- A bevel pinion on its own short shaft, for the right-angle gearboxes of a drone. One design serves all ten places: 360 a year.
- Ratio 1:1 at 90°; you set the teeth, and the mating gears follow. 6,000 rpm. The worst place takes 15 N m peak, shared by two meshes.
- Measured along the shaft from the point where the axes cross:
  - the gear turns in a 40 mm bore, and a crossing part 15.5 mm across passes through the centre;
  - ball bearings 12 × 24 × 6 start at 22 and 38, their inner rings about 15.8 mm outside;
  - a 12 mm shaft seal runs from 29 to 34;
  - a DIN 471 circlip for 12 mm sits at 44;
  - a coupling hub with a 10 mm D-bore, flat 1 mm deep, is pressed on from 47, over 10 mm.
- Oil bath, sealed.

Gear and shaft are one piece, because a separate gear would need a key in a 12 mm shaft right behind the teeth.

**Teeth.** Sixteen at module 2.25 give a pitch diameter of 36 mm and 38.5 mm over the tips, so 0.7 mm is left to the bore. They are stub teeth, which lowers the bending at their roots. Each mesh carries 7.5 N m / 15 mm = 500 N; on a 7 mm face that is about 110 MPa. The front ends 12 mm from the centre, 4 mm clear of the crossing part.

**Shaft.** The shoulder is 15.5 mm across, so it touches only the bearing's inner ring. A round relief beside it lets the grinding wheel run out. The tail is 10 mm, with a 1 mm flat.

**Process.** 16MnCr5 is turned, the teeth and flat are milled, then it is case-hardened. Bearing seats, seal track and tail are ground afterwards, since hardening moves them. The gears of one box are lapped together and kept as a set.

The part in CadQuery (millimetres):

```python
"""Pinion. The gears of one box are lapped together and kept as a set."""

from math import acos, cos, pi, radians, sin, sqrt, tan
import cadquery as cq

SEAT = 0.01  # k5 seats of inner rings, on the diameter
TIGHT = 0.03
EDGE = 0.5
B6901 = (12, 24, 6)
MODULE, TEETH, PRESSURE, ADDENDUM, DEDENDUM, THINNING, ROOT_R = 2.25, 16, 20, 0.8, 1.1, 0.12, 0.7
GEAR_R = MODULE * TEETH / 2
CONE = GEAR_R * sqrt(2)
GEAR_FRONT, GEAR_BACK, MOUNT, RING_D = 12, 21, 22, 15.5  # RING_D bears on inner rings only
GEAR_TIP = (GEAR_R + ADDENDUM * MODULE / sqrt(2), GEAR_R - ADDENDUM * MODULE / sqrt(2))
TOE_R, VALLEY = GEAR_TIP[0] * GEAR_FRONT / GEAR_TIP[1], 2.5
GEAR_RIM = [(TOE_R, GEAR_FRONT), GEAR_TIP, (2 * GEAR_R - GEAR_BACK, GEAR_BACK), (RING_D / 2, GEAR_BACK), (RING_D / 2, MOUNT)]
OUTER_SEAT = 38
CLIP_D = 11.5
CLIP_GROOVE = 1.1
CLIP_Z = OUTER_SEAT + B6901[2]
TAIL_Z, TAIL_D, TAIL_L, FLAT = 47, 10, 10, 1
RELIEF_D, RELIEF_W = 11.6, 1  # a round grinding relief at the pinion's shoulder


def turned(*points):
    """A round piece, from (radius, z) points."""
    return cq.Workplane("XZ").polyline(points).close().revolve(360, (0, 0, 0), (0, 1, 0))


def round_relief(d, z):
    """The cutter of a round-bottomed relief above a shoulder at z."""
    return (
        cq.Workplane("XZ")
        .center(d / 2 + RELIEF_W, z + RELIEF_W / 2)
        .slot2D(2 * RELIEF_W, RELIEF_W)
        .revolve(360, (-d / 2 - RELIEF_W, 0, 0), (-d / 2 - RELIEF_W, 1, 0))
    )


def flank(height):
    """The involute of a tooth gap on the back cone: half its width, and its height over the pitch cone."""
    alpha, radius = radians(PRESSURE), CONE + height
    roll = acos(min(CONE * cos(alpha) / radius, 1))
    half = (pi * MODULE / 4 + THINNING / 2) / CONE + (tan(roll) - roll) - (tan(alpha) - alpha)
    return radius * sin(half), radius * cos(half) - CONE


def gap_section(size):
    """A tooth gap on +x, square to the pitch cone, at a share of the cone's length."""
    base, top, root = CONE * (cos(radians(PRESSURE)) - 1), (ADDENDUM + 0.3) * MODULE, -DEDENDUM * MODULE
    side = [flank(base + (top - base) * (k / 6) ** 1.5) for k in range(7)]
    w = side[0][0]
    foot = [(w, root + ROOT_R), (w - ROOT_R * (1 - sqrt(0.5)), root + ROOT_R * (1 - sqrt(0.5))), (w - ROOT_R, root)]
    right_side, right_foot = ([(x * size, y * size) for x, y in points] for points in (side, foot))
    left_side, left_foot = ([(-x * size, y * size) for x, y in points] for points in (side, foot))
    plane = cq.Plane((GEAR_R * size, 0, GEAR_R * size), (0, -1, 0), (1, 0, 1))
    return (
        cq.Workplane(plane)
        .moveTo(*right_foot[2])
        .threePointArc(right_foot[1], right_foot[0])
        .lineTo(*right_side[0])
        .spline(right_side[1:], includeCurrent=True)
        .lineTo(*left_side[-1])
        .spline(left_side[-2::-1], includeCurrent=True)
        .lineTo(*left_foot[0])
        .threePointArc(left_foot[1], left_foot[2])
        .close()
        .val()
    )


def cut_teeth(blank):
    """Cuts the front cone and the tooth gaps into the blank."""
    blank = blank.cut(
        turned((TOE_R + 1, GEAR_FRONT - 1), (TOE_R - VALLEY, GEAR_FRONT + VALLEY), (TOE_R - 2 * VALLEY - 1, GEAR_FRONT - 1))
    )
    gap = cq.Workplane(obj=cq.Solid.makeLoft([gap_section(0.7), gap_section(1.04)], True))
    for i in range(TEETH):
        blank = blank.cut(gap.rotate((0, 0, 0), (0, 0, 1), i * 360 / TEETH))
    return blank


def pinion_profile():
    seat, tail, end = (B6901[0] + SEAT) / 2, (TAIL_D + TIGHT) / 2, TAIL_Z + TAIL_L
    return [(0, GEAR_FRONT), *GEAR_RIM, (seat, MOUNT), (seat, CLIP_Z), (CLIP_D / 2, CLIP_Z), (CLIP_D / 2, CLIP_Z + CLIP_GROOVE), (seat, CLIP_Z + CLIP_GROOVE),
            (seat, TAIL_Z - EDGE), (seat - EDGE, TAIL_Z), (tail, TAIL_Z), (tail, end - EDGE), (tail - EDGE, end), (0, end)]


pinion = turned(*pinion_profile()).cut(round_relief(RELIEF_D, MOUNT))
pinion = cut_teeth(pinion)
flat = cq.Workplane(origin=(TAIL_D / 2 - FLAT, -TAIL_D, TAIL_Z)).box(TAIL_D / 2 + FLAT, 2 * TAIL_D, TAIL_L, centered=False)

result = pinion.cut(flat)
```
